A roller chain hangs down the back of a steel mast and serves as a rack for a climbing carriage. This part holds its upper end. Take the chain's top pin as datum: it is 5.08 mm thick, lies crosswise, and its axis is 11.35 mm from the mast's back wall. The end link's plates leave 13.5 mm between them, and the next link's plates begin 8.5 mm below the pin. The mast ends 72 mm above it.

The carriage passes round the part with an opening that reaches 24 mm from the wall. The chain pulls straight down with up to 3.6 kN when the lift starts, and a snatch may give 8 kN. Outdoor use; 200 a year.

A plate on edge, welded to the mast, is the simplest thing that fits between the link's plates. At 12 mm thick it leaves 0.7 mm on each side. I laser cut it from S355 and drill the pin's hole to 5.2 mm, so that the pin bears over the full thickness: 8 kN / (5.08 × 12) = 131 MPa.

Below the pin the plate stops at 7.5 mm, 1 mm short of the next link. There is no room to grow downward, so the root runs 52 mm upward instead. That gives nearly 60 mm of weld on each side against a moment of only 8 kN × 11.35 mm = 91 N m. The nose reaches 19.35 mm from the wall, which leaves the carriage 4.6 mm. Above the nose the edge slopes back towards the mast.

The model, in OpenSCAD:

```openscad
// Chain lug, drawn on its side: the pin's axis is z, y points up the mast and x away from its back wall.

$fn = 96;

MAST = 100;
CHAIN_H = 14.7;
STRIP = [20, 3, 920];  // a strip on the mast's wall backs the chain, with 1 to spare; it ends 24 below the pin, clear of the lug
STRIP_GAP = 1;
CHAIN_Y = MAST / 2 + STRIP[1] + STRIP_GAP + CHAIN_H / 2;

wall = MAST / 2 - CHAIN_Y;
front = 8;
bottom = -7.5;
shoulder = 25;
top = 52;
tip = wall + 6;
thickness = 12;
pin_r = 2.6;
bottom_r = 6;
shoulder_r = 10;
lean = atan((front - tip) / (top - shoulder));  // of the sloping front above the shoulder
eps = 0.01;

function arc(centre, r, from, to, steps = 24) =
    [for (i = [0:steps])
        let (a = from + (to - from) * i / steps)
        centre + r * [cos(a), sin(a)]];

module outline() {
    polygon(concat(
        [[wall, bottom]],
        arc([front - bottom_r, bottom + bottom_r], bottom_r, -90, 0),
        arc([front - shoulder_r, shoulder - shoulder_r * tan(lean / 2)], shoulder_r, 0, lean),
        [[tip, top], [wall, top]]
    ));
}

difference() {
    linear_extrude(thickness, center = true)
        outline();
    cylinder(r = pin_r, h = thickness + 2 * eps, center = true);
}
```
